Rain must stay out of a drone's battery bay, whose hatch closes on a flat plywood sill that slopes down toward the nose. The hatch's frame lies parallel to the sill and 1.35 mm above it when shut; measured along the sill from the hatch's rear corner, its rim, 12 mm wide, runs from 11 to 373 mm, with half widths of about 117 mm near the rear, 123 mm at 150 mm and 85 mm at the front. The sill is open in the middle, from 21 to 386 mm, with a ledge over 15 mm wide at each side. Two small spring bolts and a tongue hold the hatch down, so the seal must yield easily, from -15 to 50 °C; the sill's low front end may drain outward, and 100 seals are needed a year.

A soft, flat gasket suits two parallel faces. It is laser-cut from 2 mm foam and bonded to the sill. Closing the hatch squeezes it to 1.35 mm, by about a third of its thickness, which takes up small errors without straining the bolts.

The strip is 4 mm wide and follows the frame's outline 5 mm inside its edge. That leaves 3 mm of the 12 mm rim on the inner side, so the foam stays covered if the hatch sits slightly off.

The seal is a ring, not a U. Water that enters at the side seams runs down outside the foam and leaves at the low end; the strip across the front, from 364 to 368 mm, does not dam it. A U that stopped 10 mm short of the frame's front edge would leave about 160 mm open between its ends, and in flight the wind could drive rain through the hatch's front seam and under the frame into the battery bay. The tongue, just ahead of the front strip, takes that strip's push.

The front strip needs plywood under it, so the sill's designer is asked to end the opening at 360 mm instead of 386 mm. That leaves a 4 mm ledge behind the foam, and 22 mm between the opening's edge and the battery packs, which stand up through it. The airspeed sensor is fitted through the same opening, and must then be tilted past its front edge.

The part in build123d (millimetres):

```python
"""Front hatch seal."""

import math
from bisect import bisect
from functools import cache
from itertools import accumulate
from build123d import *

CUT = Mode.SUBTRACT
HULL_WALL = 1.2
GLUE = 0.15  # bond line
SEAM = 0.09  # from a parting to the rim of each half
STRIP = 0.5
HULL_ROOM = HULL_WALL + GLUE
DRAFT = 1.5
PLY = 3
HULL = [  # x, half width, bottom, top
    (-1055, 40, 228, 308), (-980, 42, 222, 308), (-900, 43, 217, 308), (-750, 43, 216, 308), (-600, 46, 212, 320), (-450, 56, 199, 339),
    (-300, 74, 181, 359), (-150, 98, 170, 379), (0, 119, 166, 394), (150, 130, 163, 400), (300, 131, 162, 391), (420, 121, 169, 369),
    (520, 98, 187, 336), (590, 66, 208, 303), (635, 35, 224, 274), (660, 13, 233, 257)]
HULL_FULLNESS = 2.25
HATCHES = {  # side view: mouth, corner, corner, mouth; corner radius
    "front": ([(167, 420), (167, 334), (555, 278), (615, 346)], 15),
    "rear": ([(-183, 400), (-183, 333), (-445, 295), (-473, 369)], 15),
    "belly": ([(135, 140), (135, 252), (-173, 252), (-173, 140)], 20)}
SEAL, SEAL_INSET, SEAL_ROOM = (4, 2), 5, 1.35  # foam on the sills: width, thickness; from the hatch frame's edge; what it is squeezed to


def steps(a, b, count):
    return [a + (b - a) * k / count for k in range(count + 1)]


@cache
def slopes(rows):
    rates = [[(v - u) / (b[0] - a[0]) for u, v in zip(a[1:], b[1:])] for a, b in zip(rows, rows[1:])]
    return [[2 * p * q / (p + q) if p * q > 0 else 0 for p, q in zip(before, after)] for before, after in zip(rates[:1] + rates, rates + rates[-1:])]


def through(rows, x):
    """The row at x, on curves that pass through the rows and never overshoot them."""
    k = min(max(bisect(rows, x, key=lambda row: row[0]) - 1, 0), len(rows) - 2)
    h = rows[k + 1][0] - rows[k][0]
    t, slope = (x - rows[k][0]) / h, slopes(tuple(rows))
    if not 0 <= t <= 1:
        return [a + t * (b - a) for a, b in zip(rows[k][1:], rows[k + 1][1:])]
    return [(1 - t) ** 2 * ((1 + 2 * t) * a + t * h * p) + t * t * ((3 - 2 * t) * b + (t - 1) * h * q) for a, b, p, q in zip(rows[k][1:], rows[k + 1][1:], slope[k], slope[k + 1])]


def evenly(rows, a, b, step):
    """Stations from a to b at even distances along the outline: a loft through uneven sections bulges."""
    fine = steps(a, b, 400)
    sizes = [through(rows, x) for x in fine]
    run = [0, *accumulate(math.hypot(fine[1] - fine[0], max(abs(v - u) for u, v in zip(p, q))) for p, q in zip(sizes, sizes[1:]))]
    table = list(zip(run, fine))
    return [through(table, s)[0] for s in steps(0, run[-1], max(round(run[-1] / step), 3))]


def closed(*edges):
    """A closed wire of curves in order, with straight lines across the gaps between them."""
    gaps = [Edge.make_line(a @ 1, b @ 0) for a, b in zip(edges, edges[1:] + edges[:1]) if (a @ 1 - b @ 0).length > 1e-4]
    return Wire([*edges, *gaps])


def crossing(rising, low, high):
    """Where a function passes zero, from below at low to above at high."""
    for _ in range(22):
        middle = (low + high) / 2
        low, high = (middle, high) if rising(middle) < 0 else (low, middle)
    return low


def curve(points):
    return Edge.make_spline(list(points), parameters=list(range(len(points))))


def spot(place, *point):
    return (place * Pos(*point)).position


def facing(origin, z, x=None):
    return Location(Plane(Vector(origin), x_dir=x, z_dir=z))


class Body:
    """A streamlined body along x: rows of half width, bottom and top; its halves part at y = 0."""

    def __init__(self, rows, fullness, step):
        self.rows, self.n, self.step = rows, fullness, step

    def _skin(self, x, angle):
        half, low, high = through(self.rows, x)
        reach = (abs(math.sin(angle)) ** self.n + abs(math.cos(angle)) ** self.n) ** (-1 / self.n)
        y = half * reach * math.sin(angle)
        return Vector(x, y, (low + high) / 2 - ((high - low) / 2 - math.tan(math.radians(DRAFT)) * y) * reach * math.cos(angle))

    def point(self, x, angle, inset=0.0):
        """On the left flank, at an angle from the keel, so far under the skin."""
        around = self._skin(x, angle + 0.01) - self._skin(x, angle - 0.01)
        inward = Vector(0, -around.Z, around.Y).normalized()
        taper = (self._skin(x + 1, angle) - self._skin(x - 1, angle)).dot(inward) / 2
        p = self._skin(x, angle) + inward * inset * math.hypot(1, taper)
        return Vector(x, p.Y if 0.001 < angle < math.pi - 0.001 else 0, p.Z)

    def seat(self, x, angle):
        """A place on the left flank, z out."""
        along, around = self._skin(x + 1, angle) - self._skin(x - 1, angle), self._skin(x, angle + 0.01) - self._skin(x, angle - 0.01)
        return facing(self._skin(x, angle), around.cross(along), along)

    def beam(self, x, z, inset):
        """Half the width at that height."""
        return self.point(x, crossing(lambda angle: self.point(x, angle, inset).Z - z, 0, math.pi), inset).Y

    def distance(self, point):
        """Of a point from the skin; negative inside."""
        def size(x, y, z):
            half, low, high = through(self.rows, x)
            return (abs(y / half) ** self.n + abs((z - (low + high) / 2) / ((high - low) / 2 - math.tan(math.radians(DRAFT)) * abs(y))) ** self.n) ** (1 / self.n)
        x, y, z = point
        here = size(x, y, z)
        return (here - 1) * 0.01 / math.hypot(size(x + 0.01, y, z) - here, size(x, y + 0.01, z) - here, size(x, y, z + 0.01) - here)

    def flank(self, x, inset=0.0, side=1, down=False, seam=0.0):
        points = [self.point(x, a, inset) for a in steps(0, math.pi, 14)]
        lean = math.tan(math.radians(DRAFT))
        ways = [Vector(0, side, lean) * (points[1] - points[0]).length, Vector(0, -side, lean) * (points[-1] - points[-2]).length]
        points = [Vector(p.X, side * max(p.Y, seam), p.Z) for p in points]
        if down:
            points, ways = points[::-1], [-ways[1], -ways[0]]
        return Edge.make_spline(points, ways, parameters=list(range(15)), scale=False)

    def ring(self, x, inset=0.0):
        return closed(self.flank(x, inset), self.flank(x, inset, -1, True))

    def stations(self, x0, x1):
        return evenly(self.rows, x0, x1, self.step)

    def solid(self, x0, x1, inset=0.0):
        return Solid.make_loft([self.ring(x, inset) for x in self.stations(x0, x1)])

    def half(self, x0, x1):
        return Solid.make_loft([closed(self.flank(x, seam=SEAM)) for x in self.stations(x0, x1)])

    def half_shell(self, x0, x1, wall):
        return Solid.make_loft([closed(self.flank(x, seam=SEAM), self.flank(x, wall, down=True, seam=SEAM)) for x in self.stations(x0, x1)])

    def strip(self, x0, x1, crest, width, inset):
        """What laps the keel's or the crest's seam from inside."""
        def across(x, depth):
            reach = math.atan(width / 2 / through(self.rows, x)[0])
            points = [(a, self.point(x, abs(crest * math.pi - abs(a)), depth)) for a in steps(-reach, reach, 4)]
            return [Vector(x, math.copysign(p.Y, a), p.Z) for a, p in points]
        return Solid.make_loft([closed(curve(across(x, inset)), curve(across(x, inset + STRIP)[::-1])) for x in self.stations(x0, x1)])


hull = Body(HULL, HULL_FULLNESS, 22)


def sill_frame(name):
    """On the sill of a hatch: x forward along it, z toward the hatch (a belly hatch hangs at -z)."""
    rear, front = sorted(HATCHES[name][0][1:3])
    way = Vector(front[0] - rear[0], 0, front[1] - rear[1]).normalized()
    return facing((rear[0], 0, rear[1]), way.cross(Vector(0, 1, 0)), way)


def deck(place, x0, x1, inset=HULL_ROOM):
    """Outline of a flat plate whose middle plane is at place, and which meets the skin on both sides."""
    def half(x):
        return min(hull.beam(p.X, p.Z, inset) for p in (spot(place, x, 0, z) for z in (-PLY / 2, PLY / 2)))
    edge = [(x, half(x)) for x in steps(x0, x1, 12)]
    return Face(closed(curve([Vector(x, -y) for x, y in edge]), curve([Vector(x, y) for x, y in edge[::-1]])))


SILLS = {"front": ("front", "nose"), "rear": ("rear", "main")}  # the frames behind and ahead
HATCH_FRAME_AT = {n: sill_frame(n) * Pos(0, 0, PLY / 2 + SEAL_ROOM if n in SILLS else -PLY / 2) for n in HATCHES}


def hatch_frame_ends(name):
    corners, radius = HATCHES[name]
    return radius + 4, math.dist(*corners[1:3]) - radius - 4


HATCH_HEEL = 8  # the front hatch's frame reaches so far back over its sill, between the fuselage's corners


def hatch_outline(name, inset=0.0):
    x0, x1 = hatch_frame_ends(name)
    with BuildSketch() as sketch:
        add(deck(HATCH_FRAME_AT[name], x0, x1))
        if name == "front":
            half = sketch.vertices().group_by(Axis.X)[0].sort_by(Axis.Y)[-1].Y
            Polygon((x0, -half), (x0, half), (x0 - HATCH_HEEL, half - 12), (x0 - HATCH_HEEL, 12 - half), align=None)
    return Face(sketch.face().outer_wire().offset_2d(-inset, Kind.INTERSECTION)) if inset else sketch.face()


@cache
def make_hatch_seal(name):
    # What comes in at the side seams runs off outside it. The front hatch's seal is a ring, against rain driven in by the wind;
    # its front strip lies on the sill, whose opening is to end at x = 360
    x0, _ = hatch_frame_ends(name)
    with BuildPart() as part:
        with BuildSketch():
            add(hatch_outline(name, SEAL_INSET))
            add(hatch_outline(name, SEAL_INSET + SEAL[0]), mode=CUT)
            if name == "rear":  # open at its low end, which faces aft
                with Locations((x0, 0)):
                    Rectangle(2 * (SEAL_INSET + SEAL[0] + 1), 300, mode=CUT)
        extrude(amount=SEAL[1] / 2, both=True)
    return part.part


result = make_hatch_seal('front')
```
